Each end of an actuator's cylinder is closed by a cap that also backs a ring of springs. Datum: joint face on the bore axis, z outward, y up.

- Cylinder: 200 mm bore, which the cap must centre on. The piston's rim stops 5.7 mm short of the joint.
- Bolts: M12 x 50 with 24 x 2.5 mm washers at (±76.6, 89.7) and (±62.5, -100.1), into threads 30 mm deep; a socket wrench must reach them.
- Springs: six cartridges, 55 mm across, on a 122 mm circle, the first on the horizontal. They seat at z = 73.5, push with 11.9 kN in all and must stay centred within 0.5 mm.
- Air: 7 mm passages arrive at (±58, 96) and must open into the spring chamber, sealed from outside by a 3 mm O-ring cord.
- Room outward: 110 mm.
- Plant air, -20 to +80 C.
- Pressure die castings are sound only to 7 mm of wall.
- 4,000 a year.

The bolts set the flange: with 50 mm screws, 2.5 mm washers and 30 mm of thread it must be at least 17.5 mm thick. I make it 22 mm. That rules out pressure die casting, so the cap is gravity die cast in A356.

The springs push on a 6.5 mm floor. Ribs 5 mm thick at the foot and 30 mm deep stiffen it and divide it into six pockets. Two ribs and a ridge on the wall hold each cartridge within 0.5 mm. The wall thickens from the floor to 8.5 mm at the mouth, so that the heavy lugs can feed it as it freezes.

Six short ribs stand 4 mm into the bore and are milled to 199.8 mm to centre the cap. The seal groove, 3.8 x 2.3 mm, loops outside both air recesses, so one cord seals bore and passages together. Scallops in the cup's wall make room for the washers and the wrench.

The part in build123d (millimetres):

```python
"""End cap."""

from functools import cache
from math import cos, hypot, pi, radians, sin, tan
from build123d import *

BODY_H = 245
AXIS_Z = 123
BARREL_R = 109.5
BORE_D = 200
TOP_HALF, SIDE_HALF, FOOT_HALF = 40, 94, 77  # half widths of the top flat, the side flats and the foot
SHOULDER_Z, SHOULDER_R = 224.5, 170  # where the shoulder meets the side flat, and its curve
SHOULDER_EDGE_R, PROFILE_R = 4, 2
PASSAGE_Y, PASSAGE_Z, PASSAGE_D = 58, 219, 7  # two lengthwise air passages, the spare one plugged
BOLT_CIRCLE, BOLT_ANGLES = 236, (40.5, 148)  # cap bolts, in degrees from the top
CAP_L, CAP_END_R, CAP_EDGE_R, CUP_LEAN = 80, 96.5, 4, 1.5
FLANGE_T, FLANGE_DRAFT, FLANGE_EDGE_R, FLANGE_BLEND_R, FLANGE_LIFT = 22, 1, 2, 3, 1
SCALLOP_R, SCALLOP_EDGE_R, BOLT_CLEAR_D = 17.5, 3, 13.5
CAP_MOUTH_R, CAP_DECK_R, CAP_FLOOR_R = 101, 99, 92.5  # the wall thickens from the floor to the lugs that feed it
CAP_POCKET_DEPTH, CAP_FLOOR_T, CAP_HUB_T, SCALLOP_WALL = 30, 6.5, 5, 5
PILOT_D, PILOT_L, PILOT_IN_R, PILOT_T = 199.8, 4, 96, 5  # six ribs that enter the bore
SEAL_R, SEAL_LOOP_R, SEAL_BLEND_R = 105.3, 7.5, 7  # the seal's centre line
SEAL_GROOVE_W = 3.8
SEAL_GROOVE = 2.3
AIR_RECESS, LIGHTENING, LIGHTENING_WALL = 14, 16, 4
CARTRIDGES, SPRING_CIRCLE = 6, 122
POCKET_R, POCKET_DRAFT, POCKET_FLOOR_R, CORNER_BLEND_R, RIDGE_R = 28, 1.5, 2, 3, 4
POCKET_IN_R, POCKET_OUT_R = SPRING_CIRCLE / 2 - POCKET_R, SPRING_CIRCLE / 2 + POCKET_R
RIB_T = SPRING_CIRCLE * sin(pi / CARTRIDGES) - 2 * POCKET_R  # the ribs are of even thickness, so that they freeze before the rim that feeds them
CAST_R = 1.5
UP = (Align.CENTER, Align.CENTER, Align.MIN)
BORE_R = BORE_D / 2
PASSAGES = [(s * PASSAGE_Y, PASSAGE_Z - AXIS_Z) for s in (1, -1)]
BOLTS = [(s * BOLT_CIRCLE / 2 * sin(radians(a)), BOLT_CIRCLE / 2 * cos(radians(a))) for a in BOLT_ANGLES for s in (1, -1)]


def slope(angle):
    return tan(radians(angle))


def half_section(points, radii=None):
    """A half section (r, z) to revolve about z; radii rounds the corners with those numbers."""
    with BuildSketch() as section:
        Polygon(*points, align=None)
        for k, radius in (radii or {}).items():
            fillet(section.vertices().sort_by_distance((*points[k], 0))[0], radius)
    return Plane.XZ * section.sketch


def drafted(outline, height, angle, edge_r=0):
    """A flat outline raised from z = 0, its walls leaning in by angle and its top edge rounded."""
    with BuildPart() as block:
        extrude(outline, amount=height, dir=(0, 0, 1))
        draft([face for face in block.faces() if abs(face.normal_at().Z) < 0.1], Plane.XY, angle)
        if edge_r:
            fillet(block.faces().sort_by(Axis.Z)[-1].edges(), edge_r)
    return block.part


def cored(r, depth):
    """The room of a round cast pocket, from its floor at z = 0 up."""
    with BuildPart() as pocket:
        revolve(half_section([(0, 0), (r, 0), (r + depth * slope(POCKET_DRAFT), depth), (0, depth)], {1: CAST_R}), Axis.Z)
    return pocket.part


def pocket_outline(rim_r, ease, ridge):
    """One spring pocket about the y axis, between the hub, the rim and two ribs; ease sets hub and ribs back for their draft."""
    half = 180 / CARTRIDGES
    apex = (RIB_T / 2 - ease) / sin(radians(half))
    with BuildSketch() as outline:
        Circle(rim_r)
        Polygon((0, apex), (BORE_R * slope(half), apex + BORE_R), (-BORE_R * slope(half), apex + BORE_R), align=None, mode=Mode.INTERSECT)
        Circle(POCKET_IN_R - ease, mode=Mode.SUBTRACT)
        if ridge:
            with Locations((0, rim_r - ridge + RIDGE_R)):
                Circle(RIDGE_R, mode=Mode.SUBTRACT)
        fillet(outline.vertices(), CORNER_BLEND_R)
    return outline.sketch


def spring_pockets(depth, floor_r, mouth_r):
    """The room of the six spring pockets, from their floor at z = 0 up. Two ribs and the rim, or a ridge on it, centre each cartridge."""
    ridge = floor_r - POCKET_OUT_R
    with BuildPart() as pocket:
        loft([pocket_outline(floor_r, 0, ridge), Pos(0, 0, depth) * pocket_outline(mouth_r, depth * slope(POCKET_DRAFT), ridge)], ruled=True)
        fillet(pocket.faces().sort_by(Axis.Z)[0].edges(), POCKET_FLOOR_R)
    with BuildPart() as room:
        with PolarLocations(0, CARTRIDGES, -90):
            add(pocket.part)
    return room.part


def housing_outline(lift=0):
    """Top, shoulders, side flats and foot, about the bore's axis; the barrel covers the waist between them."""
    top, shoulder, foot = BODY_H - AXIS_Z, SHOULDER_Z - AXIS_Z, lift - AXIS_Z
    with BuildSketch() as outline:
        with BuildLine():
            Line((0, top), (TOP_HALF, top))
            RadiusArc((TOP_HALF, top), (SIDE_HALF, shoulder), SHOULDER_R)
            Polyline((SIDE_HALF, shoulder), (SIDE_HALF, 0), (FOOT_HALF, -BORE_R / 2), (FOOT_HALF, foot), (0, foot))
            mirror(about=Plane.YZ)
        make_face()
        fillet([v for v in outline.vertices() if abs(v.Y - shoulder) < 0.01], SHOULDER_EDGE_R)
        fillet([v for v in outline.vertices() if abs(v.Y - foot) < 0.01 and abs(v.X) > 1], PROFILE_R + lift)
    return outline.sketch


def seal_outline(grow=0):
    """The face inside the cap seal's centre line, or a line beside it; it loops round both air passages."""
    with BuildSketch() as line:
        Circle(SEAL_R + grow)
        for x, y in PASSAGES:
            SlotCenterPoint((0.9 * x, 0.9 * y), (x, y), 2 * (SEAL_LOOP_R + grow))
        fillet([v for v in line.vertices() if v.Y > 1 and abs(hypot(v.X, v.Y) - SEAL_R - grow) < 0.01], SEAL_BLEND_R - grow)
    return line.sketch


def cup_section(mouth_r, end_r, length, edge_r, stock):
    """Half section of the cup: nearly straight beside the flange, then curving in to its flat end."""
    waist = (mouth_r - FLANGE_T * slope(CUP_LEAN), FLANGE_T)
    with BuildSketch() as section:
        with BuildLine():
            Polyline((end_r, length), (0, length), (0, -stock), (mouth_r + stock * slope(CUP_LEAN), -stock), waist)
            TangentArc(waist, (end_r, length), tangent=(-slope(CUP_LEAN), 1))
        make_face()
        if edge_r:
            fillet(section.vertices().sort_by_distance((end_r, length, 0))[0], edge_r)
    return Plane.XZ * section.sketch


def cap_room():
    """All that the die's core forms inside the cup."""
    floor = CAP_L - CAP_FLOOR_T
    deck = floor - CAP_POCKET_DEPTH
    with BuildPart() as room:
        revolve(cup_section(CAP_MOUTH_R, CAP_DECK_R, deck, 0, 1), Axis.Z)
        with Locations(Plane((0, 0, floor), x_dir=(1, 0, 0), z_dir=(0, 0, -1))):
            add(spring_pockets(CAP_POCKET_DEPTH, CAP_FLOOR_R, CAP_DECK_R))
            add(cored(POCKET_IN_R - CAP_HUB_T, CAP_POCKET_DEPTH))
        # the wall swells behind each bolt's scallop
        with Locations((0, 0, FLANGE_T - SCALLOP_WALL)), Locations(*BOLTS):
            Cone(SCALLOP_R + SCALLOP_WALL, SCALLOP_R + SCALLOP_WALL + CAP_L * slope(1.5), CAP_L, align=UP, mode=Mode.SUBTRACT)
    return room.part


def pilot_rib(stock):
    """A rib up the cup's wall, which feeds a rib of the floor; its tip stands out of the mouth to enter the bore."""
    foot, rise = CAP_L - CAP_FLOOR_T - CAP_POCKET_DEPTH / 4, -PILOT_L
    lean = (foot - rise) * slope(1)
    with BuildPart() as rib:
        with BuildSketch(Plane.XZ):
            Polygon((PILOT_IN_R, rise), (PILOT_D / 2 + 0.3, rise), (PILOT_D / 2 + 0.6, -stock), (CAP_MOUTH_R + 1, -stock),
                    (CAP_MOUTH_R + 1, FLANGE_T), (CAP_DECK_R, foot), (PILOT_IN_R - lean, foot), align=None)
        extrude(amount=PILOT_T, both=True)
        with BuildSketch(Plane.YZ):
            Polygon((-PILOT_T / 2, rise), (PILOT_T / 2, rise), (PILOT_T / 2 + lean, foot), (-PILOT_T / 2 - lean, foot), align=None)
        extrude(amount=BARREL_R, mode=Mode.INTERSECT)
    return rib.part


@cache
def cap_casting(stock=0):
    """The cap as it leaves the die, with stock on its joint face; its lugs are solid, so that a riser can stand on each."""
    with BuildPart() as flange:
        with Locations((0, 0, -stock)):
            add(drafted(housing_outline(FLANGE_LIFT), FLANGE_T + stock, FLANGE_DRAFT, FLANGE_EDGE_R))
    with BuildPart() as cup:
        revolve(cup_section(BARREL_R, CAP_END_R, CAP_L, CAP_EDGE_R, stock), Axis.Z)
        with Locations((0, 0, FLANGE_T - 1)), Locations(*BOLTS):  # room for the washers and a socket wrench
            Cone(SCALLOP_R, SCALLOP_R + CAP_L * slope(1), CAP_L, align=UP, mode=Mode.SUBTRACT)
        fillet(cup.edges().filter_by(GeomType.BSPLINE), SCALLOP_EDGE_R)
    with BuildSketch() as hollows:  # the thick parts of the flange are cored out
        add(offset(housing_outline(FLANGE_LIFT), -LIGHTENING_WALL, mode=Mode.PRIVATE))
        Circle(BARREL_R, mode=Mode.SUBTRACT)
        upper, lower = PASSAGE_Y - SEAL_LOOP_R - 1.5 * LIGHTENING_WALL, BOLTS[2][0] - BOLT_CLEAR_D / 2 - LIGHTENING_WALL
        Polygon((-upper, AXIS_Z), (-upper, 0), (-lower, 0), (-lower, -AXIS_Z), (lower, -AXIS_Z), (lower, 0), (upper, 0), (upper, AXIS_Z),
                align=None, mode=Mode.INTERSECT)
        fillet([v for v in hollows.vertices() if abs(v.X) > 1], 3)
    with BuildPart() as cap:
        add(flange.part)
        add(cup.part)
        # the cup blends into the flange all along its root, through the scallops too
        shelves = cap.faces().filter_by(Plane.XY).filter_by_position(Axis.Z, FLANGE_T - 0.01, FLANGE_T + 0.01)
        fillet([e for e in shelves.edges() if hypot((e @ 0.5).X, (e @ 0.5).Y) < BARREL_R], FLANGE_BLEND_R)
        # a recess leads each air passage into the spring chamber
        for x, y in PASSAGES:
            with BuildSketch(mode=Mode.PRIVATE) as recess:
                SlotCenterPoint((0.94 * x, 0.94 * y), (x, y), PASSAGE_D)
            with Locations((0, 0, -1)):
                add(drafted(recess.sketch, AIR_RECESS + 1, POCKET_DRAFT, CAST_R), mode=Mode.SUBTRACT)
        add(cap_room(), mode=Mode.SUBTRACT)
        with Locations((0, 0, -1)):
            for hollow in hollows.faces():
                add(drafted(hollow, LIGHTENING + 1, POCKET_DRAFT, CAST_R), mode=Mode.SUBTRACT)
        with PolarLocations(0, CARTRIDGES, 180 / CARTRIDGES):
            add(pilot_rib(stock))
    return cap.part


with BuildSketch() as groove:
    add(seal_outline(SEAL_GROOVE_W / 2))
    add(seal_outline(-SEAL_GROOVE_W / 2), mode=Mode.SUBTRACT)
with BuildPart() as cap:
    add(cap_casting())
    revolve(half_section([  # the pilot's diameter and lead-in
        (PILOT_D / 2, 0), (PILOT_D / 2, 0.5 - PILOT_L), (PILOT_D / 2 - 1.5, -PILOT_L - 1), (BARREL_R, -PILOT_L - 1), (BARREL_R, 0)]),
        Axis.Z, mode=Mode.SUBTRACT)
    extrude(groove.sketch, amount=SEAL_GROOVE, dir=(0, 0, 1), mode=Mode.SUBTRACT)
    with Locations(*BOLTS):
        Cylinder(BOLT_CLEAR_D / 2, FLANGE_T, align=UP, mode=Mode.SUBTRACT)

result = cap.part
```
